Two crank discs drive the feet of a clockwork toy, and their crank pins must stay exactly opposite each other. Your part joins a disc to the end of the axle for good. The robot has one at each end, so 60,000 are needed a year.

In mm from the robot's middle, outward along the axle:
- Axle: 1.6 diameter, knurled, up to a shoulder at 17.76; from there a 1.2 square with 0.15 corner radii, ending at 19.26. Both squares are in line.
- Disc: 0.91 thick, inner face at 18, with a central square hole of 2.84 and 0.52 corner radii. Its flats are in line with the crank pin.
- The leg housing ends at 12.2, and the foot's wall starts at 20.7.

A blocked foot puts the motor's full 16 N·mm through this joint. The disc also carries the robot's weight, about 1.2 N. Dry indoor use.

The hub has to carry an angle as well as a torque, so it is square inside and outside. It is cold headed from C10C wire, which forms both squares without cutting and stays soft enough to rivet.

The flange is 4.8 across and 1.6 long and lies against the disc's inner face. From it a 2.8 square spigot passes through the disc, and its end is upset to a head of 4 × 0.35. The head ends at 19.26, flush with the axle and well clear of the foot.

The bore is round at first, 1.56 for a press fit on the 1.6 knurl, with a lead-in. From the axle's shoulder on it is a 1.24 square. The shoulder stops the hub at the right depth.

Both squares are in line with each other. The hub can so be riveted into its disc in any of four positions, and the crank pin still comes out right. The disc pushes on the spigot's flats near their corners, where the 0.5 radii leave a lever of at most 0.9. There 16 N·mm is about 18 N, or only 4.4 N on each of the four flats.

The part in CadQuery (millimetres):

```python
"""Crank hub. Its flange ends on z = 0; the square spigot keys it to the disc, over which its end is upset. Its bore is round on the axle's knurl, and square beyond."""

import math
import cadquery as cq

DISC_T = 0.91
DISC_X = 18
AXLE_D = 1.6
AXLE_SQUARE, AXLE_SQUARE_R, AXLE_SQUARE_L, SQUARE_PLAY = 1.2, 0.15, 1.5, 0.04  # the squares on its ends set the cranks opposite
HUB_D, HUB_L, HUB_HEAD = 4.8, 1.6, (4, 0.35)
SPIGOT = 2.8
SPIGOT_R = 0.5
PRESS = 0.04  # interference of press fits
LEAD_IN = 0.3


def turned(profile):
    """A solid of revolution about z from (radius, z) corners."""
    return cq.Workplane("XZ").polyline(profile).close().revolve(360, (0, 0), (0, 1))


def press_bore(d, start, end):
    """The bore that is pressed on a shaft of d, with a lead-in where the shaft enters."""
    r = (d - PRESS) / 2
    return turned([(0, start), (r + LEAD_IN / 2, start), (r, start + math.copysign(LEAD_IN, end - start)), (r, end), (0, end)])


AXLE_X = DISC_X + DISC_T + HUB_HEAD[1]
HUB_STOP = AXLE_X - AXLE_SQUARE_L - DISC_X  # where the axle's shoulder stops in the hub
HUB_SQUARE = AXLE_SQUARE + SQUARE_PLAY
closed = True

spare = HUB_HEAD[1] * (math.pi * HUB_HEAD[0] ** 2 / 4 - HUB_SQUARE**2) / (SPIGOT**2 - (4 - math.pi) * SPIGOT_R**2 - HUB_SQUARE**2)
hub = cq.Workplane("XY").circle(HUB_D / 2).extrude(-HUB_L).faces("<Z").edges().fillet(0.3)
spigot = (
    cq.Workplane("XY")
    .rect(SPIGOT, SPIGOT)
    .extrude(DISC_T + (0 if closed else spare))
    .edges("|Z")
    .fillet(SPIGOT_R)
)
hub = hub.union(spigot)
if closed:
    hub = hub.union(cq.Workplane("XY").workplane(offset=DISC_T).circle(HUB_HEAD[0] / 2).extrude(HUB_HEAD[1]))
square = (
    cq.Workplane("XY")
    .workplane(offset=HUB_STOP)
    .rect(HUB_SQUARE, HUB_SQUARE)
    .extrude(HUB_D)
    .edges("|Z")
    .fillet(AXLE_SQUARE_R + SQUARE_PLAY)
)
hub = hub.cut(press_bore(AXLE_D, -HUB_L, HUB_STOP)).cut(square)

result = hub
```
